A mower's plastic wheel must be driven by a slim steel shaft without the shaft chewing up the plastic. This part goes between them.

- Shaft end: 10 mm diameter with two flats 8.5 apart, 17.5 long, starting at a 12 mm shoulder. An M5 screw with a 20 mm washer, 1.5 thick, clamps against that shoulder.
- Wheel hub: glass-filled PP, 18 mm long and 21 mm across outside at its slimmest, 22.4 at the shoulder's end. The part is pressed in from the shoulder's side. The plastic should see no more than 20 MPa.
- The wheel must not work along the shaft.
- Torque: 3 N m, 5 at peak, in both directions.
- Wet grass and fertiliser.
- The wheel comes off for service by the one screw.
- Quantity: 60,000 a year, two per mower.

If the plastic sat straight on the two flats, 5 N m would press their edges with some 60 MPa, three times what it may see. Steel can bear that. So the insert takes the flats inside and offers the plastic a hexagon, 14 mm across flats. Six faces 16 mm long bring the pressure down to about 10 MPa.

The bore has 0.1 mm of play on the round and 0.06 on the flats, so the wheel comes off by hand. At 18 mm the insert is 0.5 longer than the shaft's end, so the washer clamps the insert and not the shaft. A flange, 19 mm across and 2 thick, sits against the shoulder. It lies flush in a recess in the hub's end, 19.3 across and 2 deep, so that hub and insert end level under the washer. With the washer it traps the hub from both sides.

The shape is constant along its length except for the flange, which suits pressing from powder. Sintered stainless needs no broaching or milling, and it stands fertiliser.

CAD program (FreeCAD, mm):

```python
"""Wheel insert. The wheel's steel centre: the wheel screw clamps it to the shaft's shoulder at z = 0, and its hexagon drives the rim."""

import math

import FreeCAD as App
import Part
from FreeCAD import Vector

SHAFT_FLATS = 181.0
SHAFT_END = 198.5
STUB_D, STUB_AF, INSERT_AF, INSERT_FLANGE = 10.0, 8.5, 14.0, (19.0, 2.0)  # the shaft's end, and the wheel's steel centre


def polar(r, degrees):
    return r * math.cos(math.radians(degrees)), r * math.sin(math.radians(degrees))


def circle_of(r, count, first=0):
    return [polar(r, first + 360 * k / count) for k in range(count)]


INSERT_L = SHAFT_END + 0.5 - SHAFT_FLATS


def hexagon(across):
    return circle_of(across / math.sqrt(3), 6)


def double_d(d, across, start, end):
    """A round with two flats, which face +y and -y."""
    r, y = d / 2, across / 2
    x = math.sqrt(r**2 - y**2)
    a, b = Vector(x, -y, start), Vector(x, y, start)
    c, e = Vector(-x, y, start), Vector(-x, -y, start)
    profile = Part.Wire([
        Part.Arc(a, Vector(r, 0, start), b).toShape(),
        Part.LineSegment(b, c).toShape(),
        Part.Arc(c, Vector(-r, 0, start), e).toShape(),
        Part.LineSegment(e, a).toShape(),
    ])
    return Part.Face(profile).extrude(Vector(0, 0, end - start))


def insert_bore(start, end):
    return double_d(STUB_D + 0.1, STUB_AF + 0.06, start, end)


d, thick = INSERT_FLANGE
corners = [Vector(x, y, -INSERT_L) for x, y in hexagon(INSERT_AF)]
body = Part.Face(Part.makePolygon(corners + corners[:1])).extrude(Vector(0, 0, INSERT_L))
body = body.fuse(Part.makeCylinder(d / 2, thick, Vector(0, 0, -thick))).removeSplitter()
body = body.cut(insert_bore(-INSERT_L, 0)).removeSplitter()

result = body
Part.show(result)
```
